Stray ions that leave an ion source at a steep angle would blur the analyser's reading. This earthed plate, the last piece the beam passes, has to stop them. Datum: beam axis.

- Beam: comes from a slit 2 mm in x and 3 mm in y, 16 mm below. It spreads a little, and the useful part must not be clipped.
- Support: two pillars, 5.5 mm across, at x = ±12.2, each with an M3 thread in its top. The assembler centres the plate with a blade gauge, so it needs some movement.
- The head is pushed in through a 36 mm mouth, and the plate then stands in a 38 mm cavity; strays should not find an easy way round the edge.
- Load: its own weight in a 30 g knock.
- 10⁻⁵ mbar, 150 °C bake.
- 600 a year.

The slit is 4 x 8 mm, larger than the one below by 1 mm at each side and 2.5 mm at each end. Over 16 mm that passes ions leaning outwards from the lower slit's edges by about 3.6° in x and 9° in y, and stops steeper ones.

The disc is 35.5 mm across. It clears the mouth by 0.25 mm all round as the head slides in, and leaves a gap of only 1.25 mm in the cavity. Two 3.2 mm holes clear the M3 screws and give 0.1 mm of movement each way for the gauge.

Nothing loads the plate but its own 3 g or so, so 0.38 mm sheet of 304L is enough. It is a flat laser-cut blank with no folds, deburred after cutting.

The model, in build123d:

```python
"""Upper slit plate."""

from build123d import *

FOIL = 0.38  # sheet thickness
UPPER_D, UPPER_SLIT = 35.5, (4, 8)
PILLAR_PITCH = 24.4
M3_CLEAR = 3.2
PILLARS = [(-PILLAR_PITCH / 2, 0), (PILLAR_PITCH / 2, 0)]
d = UPPER_D
slit = UPPER_SLIT
hole = M3_CLEAR

with BuildPart() as plate:
    with BuildSketch():
        Circle(d / 2)
        Rectangle(*slit, mode=Mode.SUBTRACT)
    extrude(amount=FOIL)
    with Locations(*PILLARS):
        Hole(hole / 2)

result = plate.part
```
